- Carries motor, belt and pinion of a gantry's cross drive. It swings so that a spring holds the pinion in a rack.
- Datum: pinion axis; x along the beam, y rearward, in mm. The rack's pitch line is at y −19.05.
- Pivot: bush, 16 outside, at (80, −41). Keeper screws, 10 diameter, at (−45, −68) and (70, −102). Swing out of mesh: 3°, with a stop.
- Bearing hub: 35 pilot, three M4 on a 45 circle.
- Motor: 130.4 from the pinion, 22.5° behind x; 73 pilot, four M6 on a 69.6 square. It slides 6 in and 2 out for the belt.
- Cover posts, M5: 72 toward the motor, 20 each side; one at 44 away from it, 58 to the front side.
- Spring: pushes rearward at (215, −41), 17.5 above the plate's lower face; 134 N working, 207 N released. A fixed M8 bolt runs through the spring and on rearward through the plate's tab; a nut on it, with a face of 16, presses on the tab from behind to jack the drive out of mesh.
- Drive force 350 N. 40 a year.

Everything that sets belt tension must move together, so hub and motor share one flat plate of 4.76 mm steel, laser-cut. The motor's pilot and screws get slots for the 8 mm slide; the hub's seat is round.

The spring acts 135 mm from the pivot and the pinion 80 mm, so 134 N becomes 226 N at the teeth. At 350 N of drive, the tooth angle pushes back 127 N and the pivot's offset 96 N, so mesh just holds.

The spring needs a face at right angles to the plate. A tab 28 mm wide and 27 mm high is folded up from the same blank. At 207 N its root sees 207 × 15.1 = 3,130 N mm, or 30 MPa.

The keeper slots are 12 mm wide and follow the swing. The end of one meets its screw at 3° and forms the stop. The bush's seat is reamed for a press fit.

CAD program (CadQuery, mm):

```python
"""Y drive plate."""

import math
import cadquery as cq

PLATE = 4.76
CLEAR = {4: 4.5, 5: 5.5, 6: 6.6, 8: 9}  # clearance holes
CENTRES = 130.4
NEMA34 = dict(side=86, length=80, holes=69.6, hole=6.5, pilot=73, boss=2, shaft=14, reach=37, flange=9, rear=20, corner=6, pocket=7)
BELT_SLIDE = (-6, 2)  # the motor slides in to pass the belt over the large pulley, which has no flanges, and out to tension it
HUB_PILOT = 35
HUB_CIRCLE = 45
RELEASE = 3
PIVOT_D = 10
PIVOT_BUSH = 16
SLOT_PLAY = 1
SPRING_Z = 17.5
TAB_W = 28
TAB_H = 27
TAB_HOLE = 10
POSTS = [(-20, 72), (20, 72)]
OUTER_POST = (58, -44)
Y_BELT = 22.5
Y_PIVOT, Y_KEEPERS, Y_SPRING = (80, -41), [(-45, -68), (70, -102)], 215  # from the pinion


def polar(r, angle, centre=(0, 0)):
    return centre[0] + r * math.cos(math.radians(angle)), centre[1] + r * math.sin(math.radians(angle))


def turned(point, centre, angle):
    dx, dy = point[0] - centre[0], point[1] - centre[1]
    return polar(math.hypot(dx, dy), math.degrees(math.atan2(dy, dx)) + angle, centre)


def box(x0, x1, y0, y1, radius):
    return (
        cq.Workplane("XY", origin=(x0, y0, 0))
        .box(x1 - x0, y1 - y0, PLATE, centered=False)
        .edges("|Z")
        .fillet(radius)
    )


HUB_SCREWS = [polar(HUB_CIRCLE / 2, a) for a in (90, 210, 330)]
MOTOR_SCREWS = [(i * NEMA34["holes"] / 2, CENTRES + j * NEMA34["holes"] / 2) for i in (-1, 1) for j in (-1, 1)]


def drive_holes():
    """Seat of the hub, slots for a NEMA 34 motor, and threads for the cover's posts."""
    slide, middle = BELT_SLIDE[1] - BELT_SLIDE[0], sum(BELT_SLIDE) / 2
    pilot = NEMA34["pilot"] + 0.4
    return (
        cq.Workplane("XY")
        .transformed(rotate=(0, 0, Y_BELT - 90))
        .circle(HUB_PILOT / 2 + 0.1)
        .pushPoints(HUB_SCREWS)
        .circle(CLEAR[4] / 2)
        .pushPoints([(0, CENTRES + middle)])
        .slot2D(slide + pilot, pilot, 90)
        .pushPoints([(x, y + middle) for x, y in MOTOR_SCREWS])
        .slot2D(slide + CLEAR[6], CLEAR[6], 90)
        .pushPoints(POSTS + [OUTER_POST])
        .circle(5 / 2)
        .extrude(PLATE)
    )


def pivot_holes(pivot, keepers, swing):
    """Seat of the bush, and the keepers' slots; the first slot's end meets its screw when the pinion is out of mesh."""
    ends = RELEASE - math.degrees(SLOT_PLAY / math.dist(pivot, keepers[0])), RELEASE
    width = PIVOT_D + 2 * SLOT_PLAY
    holes = cq.Workplane("XY").pushPoints([pivot]).circle(PIVOT_BUSH / 2)
    for keeper, end in zip(keepers, ends):
        a, b = (turned(keeper, pivot, -swing * angle) for angle in (-0.7, end))
        direction = math.degrees(math.atan2(b[1] - a[1], b[0] - a[0]))
        holes = (
            holes.pushPoints([((a[0] + b[0]) / 2, (a[1] + b[1]) / 2)])
            .slot2D(math.dist(a, b) + width, width, direction)
        )
    return holes.extrude(PLATE)


def spring_tab():
    """The tab that the spring presses on, its face at the pivot's y; the bend has an inside radius of PLATE."""
    return (
        cq.Workplane("YZ", origin=(Y_SPRING, Y_PIVOT[1], 0))
        .moveTo(-2 * PLATE, 0)
        .lineTo(-PLATE, 0)
        .tangentArcPoint((PLATE, 2 * PLATE), relative=False)
        .lineTo(PLATE, TAB_H)
        .lineTo(0, TAB_H)
        .lineTo(0, 2 * PLATE)
        .tangentArcPoint((-PLATE, PLATE), relative=False)
        .lineTo(-2 * PLATE, PLATE)
        .close()
        .extrude(TAB_W / 2, both=True)
    )


edge, right = Y_PIVOT[1] - 2 * PLATE, Y_SPRING + TAB_W / 2
corners = [turned((i * 50, CENTRES + j * 50), (0, 0), Y_BELT - 90) for i, j in ((1, 1), (-1, 1), (-1, -1))]
plate = (
    cq.Workplane("XY")
    .polyline([(-62, -56), (-58, -86), (30, -86), (54, -116), (90, -116), (120, -72), (right, -72), (right, edge), (right - TAB_W - 8, edge), (156, -26),
               *corners, (-8, 66), (-36, 44), (-40, -10)])
    .close()
    .extrude(PLATE)
    .edges("|Z")
    .filter(lambda e: abs(e.Center().y - edge) > 0.01)  # the corners beside the tab stay sharp
    .fillet(8)
    .cut(drive_holes())
    .cut(pivot_holes(Y_PIVOT, Y_KEEPERS, -1))
    .cut(box(108, 146, -58, -32, 8))
    .cut(box(-8, 56, -72, -38, 8))
    .union(spring_tab())
)
spring_hole = (
    cq.Workplane("XZ", origin=(Y_SPRING, Y_PIVOT[1], SPRING_Z))
    .circle(TAB_HOLE / 2)
    .extrude(2 * PLATE, both=True)
)

result = plate.cut(spring_hole)
```
